A laboratory refrigerator has a probe port in its side wall: a smooth plastic bore, 12.7 mm in diameter and 46 mm long, that ends flush with the steel outside, in a 16.1 mm hole. We need 1,000 closures a year that keep warm, damp room air out of the bore, cover the edge of the hole, and can be pulled out and pushed back by hand. When the building's monitoring probe is fitted, its lead, about 3 mm thick, must pass through the middle of the closure and still be sealed; the outside is wiped with detergent or 70% ethanol.

The port is closed at first, but must take a lead on the day a probe arrives. So the plug has a blind hole in its middle, 2.4 to 2.5 mm wide, closed by a skin only 0.5 mm thick. The fitter pierces the skin, and the hole stretches round the 3 mm lead.

The skirt is 13.2 mm across, 0.5 mm more than the bore, and 8 mm long. It is hollow with a 1.4 mm wall, because a solid rubber plug barely compresses and would be hard to push in. Its last 3 mm taper to 12 mm, which lets it start easily.

A 22 mm flange covers the 16.1 mm hole by 3 mm all round and gives the fingers an edge. It is 2.5 mm thick, with a bevelled rim.

EPDM stands up to alcohol and detergent. The plug is pressed in a rubber mould, and its hollows all open toward the same end.

The model, in OpenSCAD:

```openscad
// Port plug. A probe's lead pierces the skin in its middle, and the bore closes round it

$fn = 96;

PORT_D = 12.7;

// Rubber bung, tight in its sleeve. Points are (radius, z).
module make_bung(squeeze, inside) {
    r = PORT_D / 2 + squeeze;
    rotate_extrude()
        polygon(concat(
            [[0, 2.5]],
            inside,
            [[PORT_D / 2 - 0.35, -8], [r, -5], [r, 0], [11, 0], [11, 1.5], [10, 2.5]]
        ));
}

make_bung(0.25, [[0, 2], [1.2, 2], [1.25, 0], [5.2, 0], [5.2, -8]]);
```
